At the tail of a racing drone a small circuit board stands upright across the frame. It carries a 5 V buzzer on its front face and a light bar on its rear face. Design its outline and the way it stands.

Datum: the centre of the frame slot, at deck level, y across. The frame is 3.2 mm thick. The slot is 10 x 2 mm with round ends, so 8 mm of it is straight. Nothing may project below the frame.

The light bar is stuck on by a pad 20 mm wide and 8 mm high, centred 7 mm above the deck. The bar's wires are soldered on its front face from 12 mm outward on both sides, and these joints must stay in reach.

Buzzer, bar and board weigh up to 5 g together and see 20 g fore and aft. Needed: 100 a year.

The board can be its own bracket. I rout it from 1.6 mm FR4 with a tongue that is bonded into the frame slot, so it needs no screws or angle piece.

The tongue is 7.6 mm wide, which fits the slot's 8 mm straight part with 0.2 mm at each end. Its thickness leaves 0.2 mm on each face for adhesive. It is 3.2 mm long and ends flush with the frame's underside. A round relief of 0.6 mm radius at each root of the tongue lets the shoulders sit down on the deck.

Above the deck the board is 22 x 12 mm. That backs the whole 20 mm pad, which reaches 11 mm high, and stops 1 mm short of the light bar's joints on each side.

At 20 g the load is about 1 N. Acting 7 mm up, it bends the tongue to 7 / (7.6 x 1.6² / 6) = 2 MPa.

The model, in CadQuery:

```python
"""Buzzer board, drawn flat: x runs across the frame, y up from the deck and z forward from the rear face, 0.8 mm behind the slot's centre."""

import cadquery as cq

PLATE_T = 3.2
BUZZER = (22, 12, 1.6)
TONGUE_W = 7.6
BOARD_R = 1

board = (
    cq.Workplane("XY")
    .moveTo(-TONGUE_W / 2, -PLATE_T)
    .lineTo(TONGUE_W / 2, -PLATE_T)
    .lineTo(TONGUE_W / 2, 0)
    .threePointArc((TONGUE_W / 2 + 0.6, 0.6), (TONGUE_W / 2 + 1.2, 0))  # router reliefs, so that the shoulders seat
    .lineTo(BUZZER[0] / 2, 0)
    .lineTo(BUZZER[0] / 2, BUZZER[1])
    .lineTo(-BUZZER[0] / 2, BUZZER[1])
    .lineTo(-BUZZER[0] / 2, 0)
    .lineTo(-TONGUE_W / 2 - 1.2, 0)
    .threePointArc((-TONGUE_W / 2 - 0.6, 0.6), (-TONGUE_W / 2, 0))
    .close()
    .extrude(BUZZER[2])
    .edges("|Z")
    .edges(">Y")
    .fillet(BOARD_R)
)

result = board
```
